At the tip of the robot's wrist a shaft turns in ball bearings, just behind the spray gun. One small part has to keep the front bearing in and hold the shaft's seal.

Take z = 0 at the front face of the nose, which is 56 mm across. The bearing, 25 × 37 × 7, lies flush with that face. Six M3 threads are on a 49 circle. The shaft is 28 mm here, and the seal is 28 × 35 × 4, pressed in from the front. At z = 7 a 42 mm flange begins and turns with the shaft, so leave it a gap. Fitters set the axis to zero by eye, against a mark on that flange's rim, and need its partner on yours. At zero the mark is midway between two of the threads, straight to the right of the shaft's axis as seen from behind with the rest of the wrist above the nose. The gears and the gun's weight push the bearing forward with about 210 N. Paint and thinners land here daily. Fifty a year.

Everything is round, so the part is turned from 6061 bar, and anodised, which thinners don't attack.

It is 56 mm across, flush with the nose, and 6 mm thick, which leaves 1 mm before the turning flange. Those 6 mm are shared out: the back 2 mm have a 32 mm bore, and the front 4 mm a 35 mm bore for the seal. The back lip reaches 2.5 mm inward over the bearing's outer ring all round and retains it, yet clears the 28 mm shaft by 2 mm. It is also the shoulder that the seal is pressed against.

Six 3.4 mm holes take the M3 screws; 210 N is 35 N for each.

A small dot is drilled in the rim at half thickness, midway between two screw holes. The six screws would also take the cap turned by 60 degrees or more, and the dot would then show a false zero, so once the nose is on the wrist, and before the axis is set, the fitter checks that the dot is straight to the right of the shaft's axis. If it isn't, the six screws come out and the cap is turned. When it stands in line with the flange's mark, the axis is at zero.

The model, in build123d:

```python
"""Nose cap."""

from math import cos, radians, sin
from build123d import *

CLEAR = {3: 3.4, 4: 4.5, 5: 5.5, 6: 6.6, 8: 9, 10: 11, 12: 13.5, 16: 17.5}


def polar(r, angle):
    return r * cos(radians(angle)), r * sin(radians(angle))


def circle_of(d, count, start=0):
    return [polar(d / 2, start + 360 * k / count) for k in range(count)]


NOSE_SCREWS = circle_of(49, 6)
NOSE_CAP_T = 6


def facing(z, x):
    return Location(Plane((0, 0, 0), x, z))


HERE = Location()
ALONG_Y = facing((0, 1, 0), (-1, 0, 0))


def outline(points):
    return Face(Wire.make_polygon(points))


def stepped(*steps):
    """Profile points (d, z) of steps (d, from, to)."""
    return [(d, z) for d, *ends in steps for z in ends]


def half_section(profile, edge=0):
    """The face that is revolved; its square outside corners are chamfered by edge."""
    points = [Vector(d / 2, 0, z) for d, z in profile]
    hand = sum(a.cross(b).Y for a, b in zip(points, points[1:] + points[:1]))
    out = []
    for a, b, c in zip(points[-1:] + points, points, points[1:] + points[:1]):
        u, v = b - a, c - b
        if edge and b.X > 0 and abs(u.dot(v)) < 1e-6 and u.cross(v).Y * hand > 0 and min(u.length, v.length) > 2.5 * edge:
            out += [b - u.normalized() * edge, b + v.normalized() * edge]
        else:
            out.append(b)
    return outline(out)


def turned(outside, inside=(), edge=0.5, on=HERE, mode=Mode.ADD):
    """A body of revolution about z; both profiles rise."""
    inside = list(inside) or [(0, outside[0][1]), (0, outside[-1][1])]
    revolve(on * half_section(list(outside) + inside[::-1], edge), Axis.Z.located(on), mode=mode)


def rounds(points, d, z0, z1, on=HERE, mode=Mode.ADD):
    with Locations([on * Pos(x, y, (z0 + z1) / 2) for x, y in points]):
        Cylinder(d / 2, abs(z1 - z0), mode=mode)


def holes(points, d, z0, z1, on=HERE):
    rounds(points, d, z0, z1, on, Mode.SUBTRACT)


def bored(points, profile, face, way, on):
    tool = Solid.revolve(half_section([(d, face + way * z) for d, z in profile]), 360, Axis.Z)
    add([on * Pos(x, y) * tool for x, y in points], mode=Mode.SUBTRACT)


def zero_mark(d, z):
    """A drilled dot on a rim; two stand in line when a wrist axis is at zero"""
    bored([(0, z)], [(0, 0), (2, 0), (2, 0.6), (0, 1.2)], d / 2, -1, ALONG_Y)


with BuildPart() as p:
    turned(stepped((56, 0, NOSE_CAP_T)), stepped((32, 0, 2), (35, 2, NOSE_CAP_T)), 0.3)
    holes(NOSE_SCREWS, CLEAR[3], 0, NOSE_CAP_T)
    zero_mark(56, NOSE_CAP_T / 2)

result = p.part
```
